A robot's shoulder joint needs a case that holds gear, motor and electronics on one axis and passes 82 N m at peak to the next link. Depths count from the output face: the gear unit, 70 mm across, fills 3.5 to 38 mm and takes eight M3 screws on a 64 mm circle; a 15 x 21 x 3 mm shaft seal follows, then a 52 mm stator from 42 mm; a 72 mm bearing shield sits at 64 mm on three M2.5 screws (63 mm circle), and a 72 mm spigot enters 7.5 mm deep at the rear, 96 mm, with eleven radial M3 screws and a 4 mm key. One side takes a saddle bored to 78 mm, with four M4 screws 18 mm to each side and 7 mm each way along from 51 mm depth, and two 4 mm dowels 7 mm each way along; a 6 mm cable hole lies at 72 mm, and 200 are built a year.

All the seats are round and share one axis, so the case is turned from 6061-T6 bar and then drilled. The outside is 78 mm, as the saddle asks.

From the front, a 70 mm bore takes the gear. From the rear, 72 and 52 mm bores take shield and stator. A web between them holds the seal, which keeps grease from the motor. The wall is 4 mm beside the gear, apart from a band 0.4 mm lower near the output, and 3 mm at the rear.

Eight M3 screws at about 2.2 kN hold 8 x 2,200 x 0.2 x 0.032 = 113 N m by friction, above the 82 at peak.

The rear rim has eleven 3.4 mm holes with shallow flats for the heads. In the twelfth place is a key slot open to the rim, so the seam slides apart once the screws are out.

The saddle's threads start 6 mm below the housing's crown, and its dowel holes are reamed. A notch beside the stator lets the motor lead out.

The part in CadQuery (millimetres):

```python
"""Large housing."""

import math
import cadquery as cq

PITCH = {2: 0.4, 2.5: 0.45, 3: 0.5, 4: 0.7, 5: 0.8, 6: 1, 8: 1.25}
CORE = {2: 1.6, 2.5: 2.05, 3: 2.5, 4: 3.3, 5: 4.2, 6: 5, 8: 6.8}
CLEAR = {2: 2.4, 2.5: 2.9, 3: 3.4, 4: 4.5, 5: 5.5, 6: 6.6, 8: 9}
COUNTER = {2: 4.3, 2.5: 5, 3: 6, 4: 7.5, 5: 9, 6: 11, 8: 14}
PRESS = 0.01  # a pressed dowel's hole is twice this under size
LEAD = 0.5  # lead-in chamfers
SIDE_HOLE = 6

# One size of joint module. Its output face is z = 0, and depths run back from there.
case = 78  # diameters
gear = 70
stator = 52
bay = 72
seal = (15, 21, 3)  # between gear room and motor
lead = 3.5  # the motor's lead
nose = 3.5  # depths
ring_end = 11.5
gear_end = 38
floor = 64
rear = 96
middle = 51
side_hole = 72
gear_screws = (64, 8, 3, 40)  # circle, count, thread, length
stack_screws = (63, 3, 2.5, 6)
stud = (16, 5)  # under each standoff: length, and how much of it is in the housing
rim_screws = (12, 3, 8, 4)  # stations round the rim, thread, length, from the rear face
pad = (33, 18, 7, 4, 8.6)  # from the axis, half across, half along, thread, thread depth
pad_pins = (0, 7, 3)  # half across, half along, beyond the case
pin = (4, 8)  # the dowels of the pad; the rear seam's key is as thick
winding = gear_end + seal[2] + 1

NOSE_STEP = 0.4
KEY_PLAY = 0.03
MOTOR_LEAD_AT = 330


def polar(r, angle, z=0):
    return (r * math.cos(math.radians(angle)), r * math.sin(math.radians(angle)), z)


def drill(piece, spots, d, depth, blind=False, counter=None, thread=None):
    """Holes. counter: (diameter, depth) of a counterbore; thread: (size, depth)."""
    mouth, r = -counter[1] if counter else 0, (thread[0] if thread else d) / 2
    points = [(0, 0)] + ([(counter[0] / 2, 0), (counter[0] / 2, mouth)] if counter else [])
    points += [(r, mouth)]
    if thread:
        points += [(r, -thread[1]), (d / 2, -thread[1])]
    points += [(d / 2, -depth), (0, -depth - (0.3 * d if blind else 0))]
    tool = cq.Workplane("XZ").polyline(points).close().revolve(360, (0, 0), (0, 1)).val()
    return piece.cut(spots.eachpoint(lambda place: tool.moved(place), True))


def tap(piece, spots, size, depth, counter=None):
    return drill(piece, spots, CORE[size], depth + 2 * PITCH[size], True, counter, (size, depth))


neck, seal_end, band = seal[0] + 2, gear_end + seal[2], case - 2 * NOSE_STEP

# the half section, as (radius, z)
profile = [
    (gear / 2, -nose - LEAD),
    (gear / 2 + LEAD, -nose),
    (band / 2 - LEAD, -nose),
    (band / 2, -nose - LEAD),
    (band / 2, -ring_end),
    (case / 2, -ring_end - NOSE_STEP),
    (case / 2, 0.4 - rear),
    (case / 2 - 0.4, -rear),
    (bay / 2 + LEAD, -rear),
    (bay / 2, LEAD - rear),
    (bay / 2, -floor),
    (stator / 2 + LEAD, -floor),
    (stator / 2, -floor - LEAD + 2 * LEAD),
    (stator / 2, -winding),
    (stator / 2 - 1.5, -winding),
    (stator / 2 - 1.5, 0.2 - winding),
    (neck / 2, 0.2 - winding),
    (neck / 2, -seal_end),
    (seal[1] / 2, -seal_end),
    (seal[1] / 2, -gear_end - LEAD),
    (seal[1] / 2 + LEAD, -gear_end),
    (gear / 2, -gear_end),
]
p = cq.Workplane("XZ").polyline(profile).close().revolve(360, (0, 0), (0, 1))

# gear screws, from the front
pcd, count, size, length = gear_screws
gear_spots = cq.Workplane("XY", origin=(0, 0, -gear_end)).polarArray(pcd / 2, 180 / count, 360, count)
p = tap(p, gear_spots, size, nose + length - gear_end + 1)

# standoff studs, from the rear
pcd, count, size, _ = stack_screws
stack_plane = cq.Plane(origin=(0, 0, -floor), xDir=(1, 0, 0), normal=(0, 0, -1))
stack_spots = cq.Workplane(stack_plane).polarArray(pcd / 2, 60, 360, count)
p = tap(p, stack_spots, size, stud[1] + 1)

# the motor's lead
lead_at = polar(stator / 2 + 0.5, MOTOR_LEAD_AT, -floor)
p = p.cut(cq.Workplane("XY", origin=lead_at).circle((lead + 2) / 2).extrude(4))

# The screws of a seam. The station on +x is left to its key.
stations, size, _, from_rear = rim_screws
seam_z = from_rear - rear
for k in range(1, stations):
    angle = k * 360 / stations
    rim_plane = cq.Plane(origin=polar(case / 2, angle, seam_z), xDir=(0, 0, 1), normal=polar(1, angle))
    rim_spot = cq.Workplane(rim_plane).pushPoints([(0, 0)])
    p = drill(p, rim_spot, CLEAR[size], (case - bay) / 2 + 0.3, counter=(COUNTER[size], 0.3))

# Where a saddle is screwed to the side of a housing.
face = case / 2 - pad[0]
side = cq.Workplane("YZ", origin=(case / 2, 0, -middle))
pad_spots = side.rarray(2 * pad[1], 2 * pad[2], 2, 2)
p = tap(p, pad_spots, pad[3], face + pad[4], counter=(pad[3] + 1, face))
pad_pin_spots = side.pushPoints([(i * pad_pins[0], i * pad_pins[1]) for i in (-1, 1)])
p = drill(p, pad_pin_spots, pin[0] - 2 * PRESS, pin[1] - pad_pins[2] + 0.5, blind=True, counter=(pin[0] + 1, 0.3))

# Open to the rim, with a lead-in: a seam comes apart once its screws are out.
half = (pin[0] + KEY_PLAY) / 2
slot_end = seam_z + half + 0.3
key_slot = (
    cq.Workplane("YZ")
    .moveTo(half + LEAD, -rear - 3)
    .lineTo(half + LEAD, -rear)
    .lineTo(half, LEAD - rear)
    .lineTo(half, slot_end - half)
    .threePointArc((0, slot_end), (-half, slot_end - half))
    .lineTo(-half, LEAD - rear)
    .lineTo(-half - LEAD, -rear)
    .lineTo(-half - LEAD, -rear - 3)
    .close()
    .extrude(case)
)
p = p.cut(key_slot)

side_spot = cq.Workplane("YZ", origin=(case / 2, 0, -side_hole)).pushPoints([(0, 0)])
p = drill(p, side_spot, SIDE_HOLE, (case - bay) / 2 + 0.5)

result = p
```
